Design the winding that fires a breaker pole's short-circuit release. It carries 16 A all day and must pull in a 4.5 mm steel plunger across a 2.5 mm gap, against 0.95 N, somewhere between 80 and 160 A. Our estimate is that this takes 630 ampere-turns.

Use the plunger axis as Z, measured from the yoke's outer face, with Y up. The winding goes round a 6.9 mm tube. The yoke's legs fill Z 0 to 1 and 15 to 16 and reach down to Y -4.8; its roof is at Y 5.6.

Both ends get welded onto copper pads whose tops lie at Y -7.0. One pad spans Z 3 to 7 and X 3 to 5.5; the other Z 17.5 to 22 and X -3 to -5.5. The case walls are at X ±7.6. Two million a year, and keep the loss under half a watt.

Pads on opposite sides of the axis call for a whole number of turns and a half. With 630 ampere-turns, 5.5 turns pull in at about 115 A, near the middle of the range.

The wire is 1.7 mm enamelled copper, at most 1.78 mm over the enamel and bared only at the welds. It is stiff enough to hold its own shape, so it is formed on a wire bender, and the tube is pushed through it later. Mean radius 4.4 mm gives a 7.0 mm bore and a 10.6 mm outside over the enamel, which clears the yoke's roof by 0.3 mm. At 1.9 mm pitch the turns stand 0.1 mm apart and fit between the legs. But each lead leaves the winding straight down, and there bare 1.8 mm wire would pass the neighbouring turn by only 0.01 mm. It could touch at both places; with a turn bypassed at each end, 3.5 are left, which pull in at up to 180 A, above the range. So the wire is enamelled. Enamel on 1.8 mm wire would not fit, as lead and turn are only 1.81 mm apart there from centre to centre; the 1.7 mm wire passes with 0.03 mm to spare over its enamel.

Both leads drop to Y -6.15, so their undersides rest on the pads at -7.0. The far lead clears the yoke's leg by about 0.4 mm, where its bend passes the leg's lower corner. It has 6 mm of straight wire, 4 mm of it on its pad; the near lead has 2 mm.

About 175 mm of wire at 2.27 mm2 has 1.33 mΩ, so the loss is 0.34 W at 16 A, under half a watt.

The part in build123d (millimetres):

```python
"""Coil. About Z, with Z 0 at the centre of the first turn, 2.3 mm from the yoke's outer face; both leads drop to -Y and lie along +Z."""

from math import ceil, cos, radians, sin, tau
from build123d import *

COIL_WIRE = 1.7  # the copper; at most 1.78 over the enamel
COIL_R = 4.4
COIL_PITCH = 1.9
COIL_TURNS = 5.5
LEAD_R = 2.7
LEAD_DROP = 6.15
LEADS = (2, 6)


def turn(point, angle, about=(0, 0)):
    """A point given from about, turned round it."""
    c, s = cos(radians(angle)), sin(radians(angle))
    return about[0] + point[0] * c - point[1] * s, about[1] + point[0] * s + point[1] * c


def wire(path, d):
    with BuildPart() as bent:
        with BuildSketch(Plane(path @ 0, z_dir=path % 0)):
            Circle(d / 2)
        sweep(path=path)
    return bent.part


def coils(r, pitch, turns):
    """Turns about Z from +X, which begin and end level."""
    steps = ceil(8 * turns)
    through = [(*turn((r, 0), 360 * turns * k / steps), pitch * turns * k / steps) for k in range(steps + 1)]
    ways = [(*turn((0, 1), 360 * turns * k / steps), pitch / (tau * r) if 0 < k < steps else 0) for k in range(steps + 1)]
    return Wire([Edge.make_spline(through[k:k + 2], tangents=ways[k:k + 2]) for k in range(steps)])


with BuildLine() as path:
    add(coils(COIL_R, COIL_PITCH, COIL_TURNS))
    for x, z, lead in ((COIL_R, 0, LEADS[0]), (-COIL_R, COIL_PITCH * COIL_TURNS, LEADS[1])):
        FilletPolyline((x, 0, z), (x, -LEAD_DROP, z), (x, -LEAD_DROP, z + LEAD_R + lead), radius=LEAD_R)

result = wire(path.wire(), COIL_WIRE)
```
